Design the front housing of a 400 W servo motor, which bolts it to the machine and carries the front bearing. Datum: the mounting face on the shaft's axis, z rearward.

- Machine: 60 mm square, pilot 50 h7 standing out 3 mm, four 5.5 mm holes on a 70 mm circle. M5 heads, 8.5 across, bear on the rear of the flange.
- Bearing: 35 x 11, z = 7 to 18; its outer ring must slide.
- Seal cover: 44 mm plate seated at z = 1.5, spigot in the bearing's bore, three M2 screws on a 39 mm circle.
- Frame: joint at z = 10, bore 55, sealed. Four M3 screws arrive from behind at (-16.2, 26.8) and its quarter turns, reaching z = 5.5; one 2 mm dowel at (-11.3, -27.9).
- Winding resin starts at z = 16.8, or 17.8 inside 43 mm diameter.

The bearing carries 394 N, the joint 4.46 N m. Pilot and face true to the bearing within 0.04 mm. 50,000 yearly.

Face, pilot and bearing seat must agree within 0.04 mm, so all three are turned in one chucking. The seal cover's recess is cut along with them. A second chucking, centred on the bearing seat, turns the joint face and the spigot with its O-ring groove, which a die could neither release nor hold to size. The holes are drilled. The rest is die-cast in A380 with 1.5 degrees of draft outside.

The seat is 35.02 mm, which lets the outer ring slide. Its boss is 42.4 mm across at the tip, enough to hold the M2 threads with 1 mm of metal toward the bore. A ring-shaped dish between boss and spigot keeps the casting from becoming one thick lump. Its walls lean 3 degrees for the core.

The corners are 6 mm thick under the mounting screws and relieved behind, where the heads sit. The M3 holes are blind: the drill's point ends 2.7 mm short of the mounting face, so coolant has no path along the threads. The screws engage 4.5 mm, one and a half diameters. The spigot has an O-ring groove and 0.02 mm of play in the frame.

CAD program (build123d, mm):

```python
"""Front flange."""

import math
from build123d import *

SQUARE = 60
FLANGE_T = 6
PILOT_D = 49.99
PILOT_H = 3
BOLT_PCD = 70
BOLT_D = 5.5
FLAT_W = 39  # between the corner reliefs
CORNER_R = 5.25  # flange corners and reliefs
EDGE_R = 1.2
FRAME_AT = 10
CAST_DRAFT = 1.5
CORE_DRAFT = 3
LEAD_IN = 0.4
SLIP = 0.02  # a spigot's play, taken off the spigot
PITCH = {2: 0.4, 2.5: 0.45, 3: 0.5, 5: 0.8}
DRILL_POINT = 140
TIE_THREAD = 3
TIE_XY = (-16.2, 26.8)
TIE_TAP_DEPTH = 5.3
DOWEL_D = 2
DOWEL_XY = (-11.3, -27.9)
DOWEL_HOLE_DEPTH = 4
FRONT_BEARING = (15, 35, 11, 21.4)  # 6202
FRONT_SEAT_D = FRONT_BEARING[1] + SLIP  # its outer ring slides
RECESS_D = 45
RECESS_AT = 1.5
FRONT_SPIGOT_D = 55
FRONT_SPIGOT_L = 3.5
SPIGOT_WALL = 2.2
FRONT_BOSS_D = 42.4
FRONT_BOSS_END = 17.5
FRONT_WEB_AT = 4.5
CAST_FILLET = 1
ORING_GROOVE_W = 1.3
ORING_GROOVE_DEPTH = 0.8
ORING_LAND = 0.7  # from the joint face to the groove
SEAL_THREAD = 2
SEAL_SCREW_PCD = 39
SEAL_TAP_DEPTH = 4.8
ON_BASE = (Align.CENTER, Align.CENTER, Align.MIN)


def polar(radius, angle):
    return radius * math.cos(math.radians(angle)), radius * math.sin(math.radians(angle))


def pinwheel(xy):
    """A point and its three turns about the axis."""
    x, y = xy
    return [(x, y), (-y, x), (-x, -y), (y, -x)]


def lean(length, angle):
    return length * math.tan(math.radians(angle))


def tap_drill(thread):
    return round(thread - PITCH[thread], 2)


def drill_depth(thread, tap_depth):
    return tap_depth + 3 * PITCH[thread]


BOLT_HOLES = pinwheel(polar(BOLT_PCD / 2, 45))
TIE_HOLES = pinwheel(TIE_XY)
SEAL_HOLES = [polar(SEAL_SCREW_PCD / 2, 90 + 120 * k) for k in range(3)]


def half_section(points, rounds=(), radius=0):
    """A section to revolve about z, from (r, z) corners; those in rounds are filleted."""
    with BuildSketch(Plane.XZ) as section:
        with BuildLine():
            Polyline(*points, close=True)
        make_face()
        if rounds:
            fillet([section.vertices().sort_by_distance((*p, 0))[0] for p in rounds], radius)
    return section.sketch


def body_outline():
    """The square with its four corner reliefs, which clear the heads of M5 mounting screws."""
    with BuildSketch() as outline:
        Rectangle(SQUARE, SQUARE)
        with GridLocations(SQUARE, SQUARE, 2, 2):
            RectangleRounded(SQUARE - FLAT_W, SQUARE - FLAT_W, CORNER_R, mode=Mode.SUBTRACT)
        fillet([v for v in outline.vertices() if max(abs(v.X), abs(v.Y)) > SQUARE / 2 - EDGE_R], EDGE_R)
    return outline.sketch


def blind_hole(d, depth, thread=0, tap_depth=0):
    """A drilled hole along +z from z = 0, with its point, and its thread if it has one."""
    mouth = [(thread / 2, 0), (thread / 2, tap_depth), (d / 2, tap_depth)] if thread else [(d / 2, 0)]
    with BuildPart() as hole:
        revolve(half_section([(0, 0), *mouth, (d / 2, depth), (0, depth + lean(d / 2, 90 - DRILL_POINT / 2))]), Axis.Z)
    return hole.part


def tapped_hole(thread, tap_depth):
    return blind_hole(tap_drill(thread), drill_depth(thread, tap_depth), thread, tap_depth)


def spigot(bore, length, face, way):
    """Corners of a spigot with its O-ring groove, from the joint face to the tip."""
    r, floor = (bore - SLIP) / 2, bore / 2 - ORING_GROOVE_DEPTH
    steps = [(r, 0), (r, ORING_LAND), (floor, ORING_LAND), (floor, ORING_LAND + ORING_GROOVE_W), (r, ORING_LAND + ORING_GROOVE_W),
             (r, length - LEAD_IN), (r - LEAD_IN, length)]
    return [(x, face + way * z) for x, z in steps]


def downward(points, z):
    return [Location((x, y, z), (180, 0, 0)) for x, y in points]


FRONT_SPIGOT = spigot(FRONT_SPIGOT_D, FRONT_SPIGOT_L, FRAME_AT, 1)
FLANGE_PILOT = [(PILOT_D / 2 - LEAD_IN, -PILOT_H), (PILOT_D / 2, LEAD_IN - PILOT_H), (PILOT_D / 2, 0)]
FLANGE_RECESS = [(RECESS_D / 2 + LEAD_IN, -PILOT_H), (RECESS_D / 2, LEAD_IN - PILOT_H), (RECESS_D / 2, RECESS_AT),
                 (FRONT_SEAT_D / 2 + LEAD_IN, RECESS_AT), (FRONT_SEAT_D / 2, RECESS_AT + LEAD_IN)]
FLANGE_BORE = [(FRONT_SEAT_D / 2 + LEAD_IN, FRONT_BOSS_END), (FRONT_SEAT_D / 2, FRONT_BOSS_END - LEAD_IN)]
FLANGE_DISH = [(FRONT_SPIGOT_D / 2 - SPIGOT_WALL, FRAME_AT + FRONT_SPIGOT_L),
               (FRONT_SPIGOT_D / 2 - SPIGOT_WALL - lean(FRAME_AT + FRONT_SPIGOT_L - FRONT_WEB_AT, CORE_DRAFT), FRONT_WEB_AT),
               (FRONT_BOSS_D / 2 + lean(FRONT_BOSS_END - FRONT_WEB_AT, CORE_DRAFT), FRONT_WEB_AT), (FRONT_BOSS_D / 2, FRONT_BOSS_END)]

with BuildPart() as flange:
    with BuildSketch():
        RectangleRounded(SQUARE, SQUARE, CORNER_R)
    extrude(amount=FLANGE_T, taper=CAST_DRAFT)
    extrude(body_outline(), FRAME_AT, taper=CAST_DRAFT)
    Cylinder(FRONT_SPIGOT_D / 2 - SPIGOT_WALL / 2, FRAME_AT, align=ON_BASE, mode=Mode.SUBTRACT)
    hub = [*FLANGE_PILOT, (FRONT_SPIGOT[0][0], 0), *FRONT_SPIGOT, *FLANGE_DISH, *FLANGE_BORE, *FLANGE_RECESS[::-1]]
    revolve(half_section(hub, FLANGE_DISH[1:3], CAST_FILLET), Axis.Z)
    with Locations(BOLT_HOLES):
        Cylinder(BOLT_D / 2, FLANGE_T, align=ON_BASE, mode=Mode.SUBTRACT)
    with Locations([(x, y, RECESS_AT) for x, y in SEAL_HOLES]):
        add(tapped_hole(SEAL_THREAD, SEAL_TAP_DEPTH), mode=Mode.SUBTRACT)
    with Locations(downward(TIE_HOLES, FRAME_AT)):
        add(tapped_hole(TIE_THREAD, TIE_TAP_DEPTH), mode=Mode.SUBTRACT)
    with Locations(downward([DOWEL_XY], FRAME_AT)):
        add(blind_hole(DOWEL_D, DOWEL_HOLE_DEPTH), mode=Mode.SUBTRACT)

result = flange.part
```
